An operator's console on a machine deck needs its front end wall. Seen from the front, the high side is on the left; measure from that side's outer face and from the deck.

The console is 172 mm wide. Its left wall is 155 mm high, with a 3 mm outer bend into a flat top 17 mm wide. From there the control panel slopes down at 29 degrees to a right wall 69 mm high. Both walls are 1.5 mm sheet and are welded to this end.

The deck has M5 threads at X 40 and 120, 30 mm behind the end's outer face. The panel is held by M4 screws 9 and 166 mm down the slope, 11 mm behind that face. Equipment under the panel starts 27 mm in.

Hands lean on the panel and strike its stop button. The console is in view. Twenty a year.

One piece of 1.5 mm brushed 304 does the work of a wall, a foot and a panel support. It is laser-cut and folded twice, both folds going inwards.

The foot is 110 mm long and 40 mm deep, which puts the deck screws 30 mm in, where a key can reach them before the panel goes on. Its holes are 6 mm for M5, so the console can be lined up.

The lip follows the slope for 171 mm and is 18 mm deep. That carries the panel along nearly its whole edge when someone leans on it, and stays 9 mm clear of the equipment. Two 5.4 mm holes take M4 press-in nuts, since 1.5 mm sheet is too thin for a thread.

Small notches at the ends of each fold keep the sheet from tearing. The top corner has the 3 mm radius of the wall beside it, so the weld dresses smooth.

The model, in FreeCAD:

```python
"""Console front end, made as the mirror image of the rear end.

X is 0 at the high side's outer face and runs negative towards the low side, so the brief's X 40 is -40 here.
Y is the height above the deck, and Z runs inwards from the end's outer face.
"""

import math
import FreeCAD as App
import Part
from FreeCAD import Vector

REAR = Vector(0, 1, 0)
CLEARANCE = {3: 3.4, 4: 4.5, 5: 5.5, 6: 6.6, 8: 9, 10: 11}
SKIN = 1.5
CONSOLE_W = 172
CONSOLE_H = 155
CONSOLE_FLAT = 17
CONSOLE_SLOPE = 29
CONSOLE_LOW = CONSOLE_H - (CONSOLE_W - CONSOLE_FLAT) * math.tan(math.radians(CONSOLE_SLOPE))
CONSOLE_LIP = 18
CONSOLE_FOOT = 40
CONSOLE_FOOT_SCREWS = (40, 120)
CONSOLE_FOOT_IN = 30
PANEL_SCREWS = (9, 166)
PANEL_SCREW_IN = 11


def boss(d, points, way, length):
    return [Part.makeCylinder(d / 2, length, p, way) for p in points]


def flange(a, b, t, height):
    """Folds a leg up from the edge a to b of a sheet on z = 0, which lies to the left of that edge; inside radius t."""
    along = b - a
    out = Vector(along.y, -along.x, 0)
    out.normalize()

    def at(u, v):
        return a + out * u + Vector(0, 0, v)

    k = math.sqrt(0.5)
    section = Part.Wire([
        Part.LineSegment(at(-t / 2, 0), at(0, 0)).toShape(),
        Part.Arc(at(0, 0), at(2 * t * k, 2 * t * (1 - k)), at(2 * t, 2 * t)).toShape(),
        Part.LineSegment(at(2 * t, 2 * t), at(2 * t, height)).toShape(),
        Part.LineSegment(at(2 * t, height), at(t, height)).toShape(),
        Part.LineSegment(at(t, height), at(t, 2 * t)).toShape(),
        Part.Arc(at(t, 2 * t), at(t * k, t * (2 - k)), at(0, t)).toShape(),
        Part.LineSegment(at(0, t), at(-t / 2, t)).toShape(),
        Part.LineSegment(at(-t / 2, t), at(-t / 2, 0)).toShape(),
    ])
    return Part.Face(section).extrude(along)


def on_slope(s, below=0, z=0):
    """A point of the console's end, s down its slope."""
    cos, sin = math.cos(math.radians(CONSOLE_SLOPE)), math.sin(math.radians(CONSOLE_SLOPE))
    return Vector(CONSOLE_FLAT + s * cos - below * sin, CONSOLE_H - s * sin - below * cos, z)


SLOPE_OUT = Vector(math.sin(math.radians(CONSOLE_SLOPE)), math.cos(math.radians(CONSOLE_SLOPE)), 0)


def make_console_rear_end():
    bend, s0, s1, x0, x1 = 2 * SKIN, PANEL_SCREWS[0] - 7, PANEL_SCREWS[1] + 7, CONSOLE_FOOT_SCREWS[0] - 15, CONSOLE_FOOT_SCREWS[1] + 15
    relief = bend + 1
    corners = [Vector(x, y, 0) for x, y in [
        (0, 0), (x0 - SKIN, 0), (x0 - SKIN, relief), (x0, relief), (x0, bend), (x1, bend), (x1, relief), (x1 + SKIN, relief), (x1 + SKIN, 0),
        (CONSOLE_W, 0), (CONSOLE_W, CONSOLE_LOW)]]
    corners += [on_slope(s1 + SKIN), on_slope(s1 + SKIN, relief), on_slope(s1, relief), on_slope(s1, bend),
                on_slope(s0, bend), on_slope(s0, relief), on_slope(s0 - SKIN, relief), on_slope(s0 - SKIN), Vector(0, CONSOLE_H, 0)]
    plate = Part.Face(Part.makePolygon(corners + corners[:1])).extrude(Vector(0, 0, SKIN))
    top = Vector(0, CONSOLE_H, SKIN / 2)
    plate = plate.makeFillet(bend, [e for e in plate.Edges if (e.CenterOfMass - top).Length < 0.01])

    foot = flange(Vector(x0, bend, 0), Vector(x1, bend, 0), SKIN, CONSOLE_FOOT)
    lip = flange(on_slope(s1, bend), on_slope(s0, bend), SKIN, CONSOLE_LIP)
    part = plate.fuse([foot, lip]).removeSplitter()

    holes = boss(CLEARANCE[5] + 0.5, [Vector(x, 0, CONSOLE_FOOT_IN) for x in CONSOLE_FOOT_SCREWS], REAR, SKIN)
    holes += boss(5.4, [on_slope(s, SKIN, PANEL_SCREW_IN) for s in PANEL_SCREWS], SLOPE_OUT, SKIN)  # M4 clinch nuts
    return part.cut(holes)


rear = make_console_rear_end()

result = rear.mirror(Vector(0, 0, 0), Vector(1, 0, 0))
Part.show(result)
```
